This is the inboard half of a toy robot's right shin and foot. Heights count from the floor, the rest from the knee axis (118.5 mm up) and the upright split. The thigh ends in a hollow tongue from 18 mm inboard to 10 mm outboard of the split; its walls have knee bores of 8.7 mm inboard and 7.9 mm outboard. A link 16 mm wide, centred 4 mm inboard, swings on the outer half's 4.7 mm peg, 17.5 mm behind and 7.5 mm below the knee; the peg's tip needs support 14.7 mm inboard. The drive tray fills the sole from 53 mm ahead to 41 mm behind at the split, narrowing to 51 and 39 mm at its edge 26.5 mm inboard, with a lip reaching 31 mm, 4.6 to 6.3 mm up. The outer half has screw posts 62 ahead (13 up), 45 behind (12 up), 27.5 ahead (56.5 up) and at the knee. A trim's 3 mm pegs enter 30.5 ahead (32 up) and 30.5 behind (20 up). The foot may be pulled with 67 N; 60,000 a year.

The brief has no ankle motion, so shin and foot are one ABS moulding with 2 mm walls, 1.8 mm in the boot above the sole. That saves a joint in the path of the 67 N.

The knee screw's tube is also the journal. It runs from the inner wall through both bores of the tongue and cups the outer post. It tapers from about 8.9 mm at that wall, through 8.5 mm at the tongue's inboard face, to 7.6 mm, which gives the mould its draft and suits the two bore sizes. The knee's ear is hollow, so the tube is held only by the inner wall, 32.5 mm inboard, and by the outer post, 11.8 mm outboard. Even with all 67 N at mid-span, 67 × 44.3 / 4 / 40 mm³ = 19 MPa, under half of ABS's yield of about 40 MPa.

A boss with a 4.9 mm socket holds the tip of the link's peg. In the sole, a rib above the floor forms the groove for the tray's lip, so the tray needs no screws into this half.

Three more tubes take screws from the inboard side. The toe cap's decorative slots face forward, across the mould's opening, and need a slide. The ankle disc is an ornament in the same skin; the knee disc is the ear that carries the tube. Round recesses leave their faces 1.2 mm thick at the ankle and 1.4 mm at the knee.

CAD program (CadQuery, mm):

```python
"""Right shin inner.

X runs backward from 2.5 mm behind the knee axis, Y up from the floor, and Z across from the split.
The left leg's inner half is drawn toward -Z (side -1; side 1 is the outer half) and then mirrored, so this part's inboard is +Z.
"""

import cadquery as cq
import math

wall = 2.0
rib_t, rib_draft = 1.1, 0.6  # thin enough at the root to leave no sink mark
draft = 0.8  # degrees, on posts and cores
line_w, line_depth = 0.9, 0.5  # moulded panel lines
skin_draft, tube_draft = 1.5, 1.3  # degrees, on outer walls and screw tubes
notch_draft = 4.0  # degrees, on the ends of deep notches, where the mould shuts on itself
play = 0.15
peg_hole_d = 3.1
peg_depth = 4.0
far = 70.0  # beyond any shell
post_d, clear_d = 5.2, 2.9
tube_d, well_d, well_floor, spigot = 7.6, 5.4, 1.8, 1.2
hip_y, hip_z = 5.5, 180.0
thigh_x, shin_x, link_x = 50.0, 52.0, 48.0
leg_y, thigh_length, link_behind, link_below = 8.0, 61.5, 17.5, 7.5
knee = (hip_y - leg_y, hip_z - thigh_length)
link_low = (knee[0] + link_behind, knee[1] - link_below)
tongue_edge, tongue_z = ((-25.5, 136), (-25.5, 113), (-20, 108.5), (1, 108.5), (6.5, 114), (6.5, 136)), {1: 12.0, -1: 16.0}
link_low_w = 16.0
link_eye_d = 8.6
link_pin_d = 5.0
shin_rows = ((22, -24, 28, 22, 22, 2.5), (38, -30, 39.5, 29, 28, 2.5), (48, -30.5, 43, 33, 31.5, 2.5), (62, -28.5, 44, 35, 33.5, 2.5),
             (72, -28.5, 40, 32, 33, 2.5),
             (82, -30, 33, 26.5, 31.5, 2.6), (92, -32, 24, 23, 30.5, 2.8), (101, -33.5, 16, 22.5, 30, 3), (108, -35.5, 11, 23.5, 30.5, 3),
             (114, -33, 8, 21, 28, 3))
boot_rows = ((2, -70, 48, 40.5, 40.5, 3), (6, -73, 50.5, 42, 42, 3), (14, -75, 50.5, 42, 42, 3), (22, -74.5, 50, 41.5, 41.5, 3),
             (32, -71, 49, 37.5, 37.5, 3),
             (40, -66, 47, 31.5, 31.5, 3), (47.5, -59.5, 37, 25, 25, 3), (53, -50, 18, 17.5, 17.5, 2.8), (57, -37, -2, 8, 8, 2.4))
boot_step = 2.6
sole_edge = ((-85, 49), (-59.5, 49), (-50, 41), (-44, 28), (-37, 25.5), (-32, 21), (-27, 13), (-21, 11.5), (22, 11.5), (33, 14), (38, 20),
             (46, 21.5), (60, 22))
foot_pegs = ((-33, 32), (28, 20))
toe_slots, toe_slot_w, toe_slot_length = ((30, 9), (27, 22)), 4.6, 16.0
ankle, ankle_r, ankle_base_r, ankle_z = (9.0, 42.5), 15.5, 23.0, {1: 41.0, -1: 38.5}
knee_r, knee_face_r, knee_z = 13.5, 10.0, {1: 25.5, -1: 34.5}
disc_split = 160.0  # degrees, the line across the knee and ankle discs
calf_edge, calf_z = ((2, 96), (16, 99.5), (22.5, 106), (23.5, 121), (14.5, 121), (13, 117.5), (2, 117.5)), {1: 11.5, -1: 19.0}
instep_edge, instep_z = ((-38, 44), (-38, 59), (-32, 64.5), (-16, 64.5), (-16, 44)), 12.0
shin_screws = ((-64.5, 13, 8), (42.5, 12, 8), (-30, 56.5, 0))
tray_ends = (-53.65, 36.65)
tray_half = 26.5
tray_lip = (-35.0, 15.0)


def tan(degrees):
    return math.tan(math.radians(degrees))


def polar(r, degrees, centre=(0, 0)):
    return centre[0] + r * math.cos(math.radians(degrees)), centre[1] + r * math.sin(math.radians(degrees))


def rectangle(width, height, at=(0, 0)):
    return [(at[0] + sx * width / 2, at[1] + sy * height / 2) for sx, sy in ((-1, -1), (1, -1), (1, 1), (-1, 1))]


def corners(points):
    return zip([points[-1], *points[:-1]], points, [*points[1:], points[0]])


def anticlockwise(points):
    return list(points) if sum(b[0] * c[1] - b[1] * c[0] for _, b, c in corners(points)) > 0 else list(points)[::-1]


def inset(points, by):
    """The outline moved inward by that much; outward if negative."""
    moved = []
    for a, b, c in corners(anticlockwise(points)):
        n, m = (cq.Vector(p[1] - q[1], q[0] - p[0]).normalized() for p, q in ((a, b), (b, c)))
        moved.append((cq.Vector(*b) + (n + m) * (by / (1 + n.dot(m)))).toTuple()[:2])
    return moved


def block(points, z0, z1, angle=draft):
    """A prism with draft: it has the outline at z0 and narrows toward z1, or widens if the angle is negative."""
    by = abs(z1 - z0) * tan(angle)
    low, high = ([cq.Vector(*p, z) for p in ring] for ring, z in ((anticlockwise(points), z0), (inset(points, by), z1)))
    sides = [(low[k - 1], low[k], high[k], high[k - 1]) for k in range(len(low))]
    faces = [cq.Face.makeFromWires(cq.Wire.makePolygon(ring, close=True)) for ring in (low, high, *sides)]
    return cq.Solid.makeSolid(cq.Shell.makeShell(faces)).fix()


def strip(a, b, width):
    """The outline of a straight strip from a to b."""
    across = cq.Vector(a[1] - b[1], b[0] - a[0]).normalized() * (width / 2)
    return [(cq.Vector(*p) + across * s).toTuple()[:2] for p, s in ((a, 1), (a, -1), (b, -1), (b, 1))]


def rib(a, b, z0, z1, thickness=rib_t):
    """A rib from a to b, with its crest at z0 and its root toward z1."""
    return block(strip(a, b, thickness), z0, z1, -rib_draft)


def panel_line(a, b, z0, z1):
    """The steel that moulds a line from a to b, its edge at z0."""
    return block(strip(a, b, line_w), z0, z1, -draft)


def rod(at, d, z0, z1):
    return cq.Solid.makeCylinder(d / 2, abs(z1 - z0), cq.Vector(*at[:2], min(z0, z1)))


def cone(at, d0, d1, z0, z1):
    plane = cq.Plane((*at[:2], z0), (0.8, 0.6, 0), (0, 0, z1 - z0))
    return cq.Solid.makeCone(d0 / 2, d1 / 2, abs(z1 - z0)).moved(cq.Location(plane))


def post(at, d, z0, z1, angle=draft):
    """A post or core pin, d across at z0, that grows toward its root at z1."""
    return cone(at, d, d + 2 * abs(z1 - z0) * tan(angle), z0, z1)


def turned(profile, at):
    """A body of revolution about an upright axis, from (radius, Z) points."""
    return cq.Workplane("YZ", origin=(*at, 0)).polyline(profile).close().revolve(360, (0, 0, 0), (0, 1, 0)).val()


def fused(*solids):
    return solids[0].fuse(*solids[1:])


def tools(solids):
    return cq.Workplane().newObject(list(solids))


def skin_z(form, at, side):
    """The height of a form's outer surface over a place on the seam."""
    inside = cq.Edge.makeLine(cq.Vector(*at, 0), cq.Vector(*at, side * far)).intersect(form)
    return max((v.Z for v in inside.Vertices()), key=lambda z: z * side)


def peg_holes(form, places, side):
    """Holes for the pegs of a trim, which come from outside."""
    holes = []
    for at in places:
        z = skin_z(form, at, side)
        holes.append(post(at, peg_hole_d - 6 * tan(draft), z - side * (peg_depth + 3), z + side * 3))
    return holes


def screw_tubes(screws, side):
    """The tubes round the screws' heads, inside the half at that side."""
    return [post(s, tube_d + 0.2 + 2 * s[2] * tan(tube_draft), -side * 2, side * far, tube_draft) for s in screws]


def screw_noses(screws, side):
    """Where those tubes stand past the seam and cup the posts."""
    return [post(s, tube_d, -side * (s[2] + spigot), 0, tube_draft) for s in screws]


def screw_wells(screws, side):
    return [fused(post(s, well_d, side * (well_floor - s[2]), side * far), rod(s, clear_d, side * (well_floor + 1 - s[2]), -side * (s[2] + 1)),
                  rod(s, post_d + 0.25, -side * s[2], -side * (s[2] + spigot + 0.2))) for s in screws]


def running(steps):
    """The distance run at each end of the steps."""
    run = [0]
    for step in steps:
        run.append(run[-1] + step)
    return run


def span(run, s):
    """The number of the step that s falls in."""
    return max(k for k in range(len(run) - 1) if k == 0 or run[k] <= s)


def between(rows, run, s):
    k = span(run, s)
    t = (s - run[k]) / (run[k + 1] - run[k])
    return tuple(u + (v - u) * t for u, v in zip(rows[k], rows[k + 1]))


def section(a, b, high, fullness, slope, mid, lean):
    """Points on half a superellipse that stands on the chord from a to b; its flanks lean in by slope, for draft."""
    middle, half = ((a[0] + b[0]) / 2, (a[1] + b[1]) / 2), math.dist(a, b) / 2
    narrow, fine = min(slope * abs(high), 0.6 * half), []
    for k in range(201):
        c, rise = math.cos(k * math.pi / 200), math.sin(k * math.pi / 200) ** (2 / fullness) if 0 < k < 200 else 0
        out = (1 - narrow * rise / half) * math.copysign(abs(c) ** (2 / fullness), c)
        fine.append((middle[0] + (b[0] - middle[0]) * out, middle[1] + (b[1] - middle[1]) * out + lean * abs(high) * rise, mid + high * rise))
    run = running(math.dist(p, q) for p, q in zip(fine, fine[1:]))
    return [cq.Vector(*between(fine, run, run[-1] * k / 32)) for k in range(33)]


def lofted(sections):
    """The solid under a smooth skin through sections."""
    skin = cq.Face.makeSplineApprox(sections, tol=0.03, minDeg=3, maxDeg=3)
    edges = skin.Edges()
    ends = []
    for points in (sections[0], sections[-1]):
        crest = cq.Vertex.makeVertex(*points[len(points) // 2].toTuple())
        ends.append(min(edges, key=lambda e: e.distance(crest)))
    rims = [e for e in edges if not any(e.isSame(end) for end in ends)]
    chords = [cq.Edge.makeLine(e.startPoint(), e.endPoint()) for e in ends]
    flats = [cq.Face.makeFromWires(cq.Wire.assembleEdges(loop)) for loop in ([*rims, *chords], *([e, c] for e, c in zip(ends, chords)))]
    return cq.Solid.makeSolid(cq.Shell.makeShell([skin, *flats])).fix()


def steps_of(rows):
    return [math.hypot(b[0] - a[0], max(abs(v - u) for u, v in zip(a[1:4], b[1:4]))) for a, b in zip(rows, rows[1:])]


def faired(rows, count):
    """Rows at even steps, on curves that pass through the given ones and never overshoot them."""
    steps = steps_of(rows)
    run = running(steps)
    rates = [[(v - u) / h for u, v in zip(a, b)] for a, b, h in zip(rows, rows[1:], steps)]
    slopes = [rates[0], *([2 * p * q / (p + q) if p * q > 0 else 0 for p, q in zip(a, b)] for a, b in zip(rates, rates[1:])), rates[-1]]
    out = []
    for i in range(count):
        s = i * run[-1] / (count - 1)
        k = span(run, s)
        t, h = (s - run[k]) / steps[k], steps[k]
        out.append(tuple((1 + 2 * t) * (1 - t) ** 2 * a + t * (1 - t) ** 2 * h * p + t * t * (3 - 2 * t) * b + t * t * (t - 1) * h * q
                         for a, b, p, q in zip(rows[k], rows[k + 1], slopes[k], slopes[k + 1])))
    return out


def offset_rows(rows, depth):
    """The rows of the surface that lies so deep under the given ones."""
    run = [r[0] for r in rows]
    first, last = run[0] + depth, run[-1] - depth
    ball = [(depth * math.sin(t), depth * math.cos(t)) for t in (math.pi * (k / 24 - 0.5) for k in range(25))]
    out = []
    for k in range(241):
        y = first + (last - first) * (1 - math.cos(math.pi * k / 240)) / 2
        near = [(between(rows, run, min(max(y + dy, run[0]), run[-1])), reach) for dy, reach in ball]
        row = (y, max(r[1] + d for r, d in near), *(min(r[i] - d for r, d in near) for i in (2, 3)), near[12][0][4])
        if min((row[2] - row[1]) / 2, row[3]) > 1.5:
            out.append(row)
    return out


def body(rows, side, depth=0.0, sections=48):
    """The half on that side of a smooth solid through rows. With depth: the solid that far under its skin, which reaches past the seam."""
    fine = faired([(*r[:3], r[3 if side > 0 else 4], r[5]) for r in rows], 240)
    fine = offset_rows(fine, depth) if depth else fine
    run = running(steps_of(fine))
    even = [between(fine, run, run[-1] * k / (sections - 1)) for k in range(sections)]
    even = [even[0], *(tuple((u + 2 * v + w) / 4 for u, v, w in zip(*even[k - 1:k + 2])) for k in range(1, sections - 1)), even[-1]]
    past, skin = 1.0 if depth else 0.0, []
    for k, (y, x0, x1, high, fullness) in enumerate(even):
        a, b = even[max(k - 1, 0)], even[min(k + 1, sections - 1)]
        steep = min(math.hypot(1, max(abs(b[1] - a[1]), abs(b[2] - a[2])) / (b[0] - a[0])), 4)
        lean = tan(draft + 0.1) * (1 - 2 * k / (sections - 1))
        skin.append(section((x0, y), (x1, y), side * (high + past), fullness, tan(skin_draft) * steep, -side * past, lean))
    return lofted(skin)


def tongue_face(side):
    """Where the knee tongue's face lies in the shin, with its play."""
    return side * (tongue_z[side] + 0.3) + thigh_x - shin_x


def knee_ear(side, depth=0.0):
    low, top = tongue_face(side) - side * bool(depth), side * (knee_z[side] - depth)
    profile = [(0, low), (knee_r - depth, low), (knee_r - 0.4 - depth, top - side * 4), (knee_face_r - depth / 2, top), (0, top)]
    return turned(profile, knee)


def ankle_disc(side, depth=0.0):
    top, low = side * (ankle_z[side] - depth), side * 5
    profile = [(0, low), (ankle_base_r + 3 - depth, low), (ankle_base_r - 3.5 - depth, top - side * 4), (ankle_r - depth / 2, top), (0, top)]
    return turned(profile, ankle)


def sole_zone(side, depth=0.0):
    """Where the white sole and toe cap stand proud of the boot."""
    points = inset([*sole_edge, (60, -10), (-85, -10)], depth)
    return block(inset(points, -22 * tan(1)), -side * 2, side * 46, 1)


def instep(side, depth=0.0):
    past, points = -side * bool(depth), inset(instep_edge, depth)
    sketch = cq.Sketch().polygon([*points, points[0]]).vertices().fillet(3)
    return cq.Workplane("XY", origin=(0, 0, past)).placeSketch(sketch).extrude(side * (instep_z - depth) - past, taper=3).val()


def shin_form(side, depth=0.0):
    past = -side * bool(depth)
    half_space = cq.Workplane("XY", origin=(0, 0, past)).rect(1000, 1000).extrude(side * 200).val()
    return fused(body(shin_rows, side, depth), body(boot_rows, side, boot_step + depth * 0.9).intersect(half_space),
                 body(boot_rows, side, depth).intersect(sole_zone(side, depth)),
                 ankle_disc(side, depth), knee_ear(side, depth), block(inset(calf_edge, depth), past, side * (calf_z[side] - depth), 2),
                 instep(side, depth))


def shin_openings(side):
    """The slots for the thigh's tongue and the link, and the window for the sole tray."""
    tongue = [(tongue_edge[0][0] - 2.6, 135), (tongue_edge[0][0] - 2.6, 108), (11, 108), (11, 113.5), (13.4, 115), (13.4, 135)]
    link = [(9, 135), (9, 113), (20.5, 113), (21, 135)]
    window = rectangle(tray_ends[1] - tray_ends[0] + 2 * play, 6.5, (sum(tray_ends) / 2, 1.25))
    return [block(tongue, -side * 2, tongue_face(side), notch_draft), block(link, -side * 2, link_x - shin_x + side * (link_low_w / 2 + 0.4)),
            block(window, side * (tray_half + play), -side * 2, -notch_draft)]


def toe_slot_tools(side):
    """The slots in the toe cap, from the front."""
    return [cq.Workplane("YZ", origin=(-2 * far, y, side * z)).rect(toe_slot_length, toe_slot_w).extrude(2 * far - 50).edges("|X").fillet(2).val()
            for y, z in toe_slots]


def disc_lines(side):
    """The lines that split the rings of the ankle and knee discs."""
    discs = ((ankle, ankle_disc, ankle_z, 9.5, ankle_base_r - 4), (knee, knee_ear, knee_z, 5.5, knee_r + 1))
    return [panel_line(polar(inner, a, at), polar(outer, a, at), side * (top[side] - 3.6), side * (top[side] + 1)).cut(disc(side, line_depth))
            for at, disc, top, inner, outer in discs for a in (disc_split, disc_split + 180)]


def make_left_shin_inner():
    side = -1
    to_link, knee_meet = link_x - shin_x + side * (link_low_w / 2 + 0.3), tongue_face(1) + 1.5
    ribs = [rib((tray_lip[0], 7.2), (tray_lip[1], 7.2), side * (tray_half + 0.5), side * far, 1.2),
            *(rib((x, 7.2), (x, 15), side * (tray_half + 1.5), side * far) for x in (-29, -16, -3, 10)),
            post(link_low, link_eye_d - 1, to_link, side * far),
            *screw_tubes(shin_screws, side)]
    boot, toe_floor = body(boot_rows, side, boot_step), body(boot_rows, side, 0.6)
    dents = [slot.cut(toe_floor) for slot in toe_slot_tools(side)]
    return (
        cq.Workplane(obj=shin_form(side))
        .cut(tools([shin_form(side, wall).cut(*ribs)]))
        .cut(tools([*shin_openings(side), *peg_holes(boot, foot_pegs, side), *dents, *disc_lines(side)]))
        .union(tools([*screw_noses(shin_screws, side), post(knee, tube_d, knee_meet + spigot, 1 - knee_z[side])]))
        .cut(tools([*screw_wells([*shin_screws, (*knee, knee_meet)], side), rod(link_low, link_pin_d - 0.1, to_link + 1, to_link - 2.9),
                    cone(ankle, 21, 24, 0.8 - ankle_z[side], -1 - ankle_z[side]),
                    cone(knee, 12, 14, 0.6 - knee_z[side], -1 - knee_z[side])]))
    )


result = make_left_shin_inner().mirror("XY")
```
